Copper coils fed from a 340 V bus lie in the slots of a steel motor core, and this piece keeps them off the steel. Each slot, measured from the motor's axis, widens from 6.4 mm at a radius of 51.8 mm to 13 mm at 77 mm, has 2 mm corners at its bottom and runs through a core 150 mm long; a wedge 5.6 mm wide and 2 mm thick closes it just under the tooth tips, and the coil heads begin 4 mm beyond the core. The winding is of class F, 155 °C, and is varnished afterwards; 9,600 pieces are needed a year.

The liner has to insulate yet leave the slot to the copper. Film 0.3 mm thick sees about 1.1 kV/mm from the bus, which is little for a solid film, and takes up only about 8% of the slot. PPSU stands the winding's 155 °C and can be folded hot.

It follows the sides and bottom of the slot as one trough, open toward the bore so that the wires can be laid in. The sides run up to the tooth tips, beside the wedge, so no wire can touch steel at the wedge's edge. They leave 5.8 mm for the 5.6 mm wedge.

At each end the liner stands 3 mm out of the core. That guards the wire at the sharp edge of the last sheet and stays below the coil heads. Blanks are cut with a steel-rule die and folded over a form.

The model, in CadQuery:

```python
"""Slot liner. It reaches the tooth tips, and laps the wedge. Origin: on the motor's axis, in the middle of the core, as for wedge and coil."""

import math
import cadquery as cq

LAMINATION_T = 0.5
LAMINATIONS = 300
SLOTS = 24
TOOTH_W = 7.2
SLOT_NECK = 51.8
SLOT_END = 77
SLOT_R = 2
LINER_T = 0.3
CUFF = 3
CORE_L = LAMINATIONS * LAMINATION_T
SLOT_ANGLE = 360 / SLOTS


def slope(angle):
    return math.tan(math.radians(angle))


def slot_half_width(radius, inset=0):
    """The teeth have parallel sides."""
    return radius * slope(SLOT_ANGLE / 2) - (TOOTH_W / 2 + inset) / math.cos(math.radians(SLOT_ANGLE / 2))


def slot_room(start, inset):
    """A slot along +x from the radius start to its end, less inset on its sides and end."""
    end = SLOT_END - inset
    return (
        cq.Workplane("XY")
        .polyline([(r, side * slot_half_width(r, inset)) for r, side in ((start, -1), (end, -1), (end, 1), (start, 1))])
        .close()
        .extrude(CORE_L / 2 + CUFF, both=True)
        .edges("|Z and >X")
        .fillet(SLOT_R - inset)
    )


outside, inside = slot_room(SLOT_NECK, 0), slot_room(SLOT_NECK - 1, LINER_T)
result = outside.cut(inside)
```
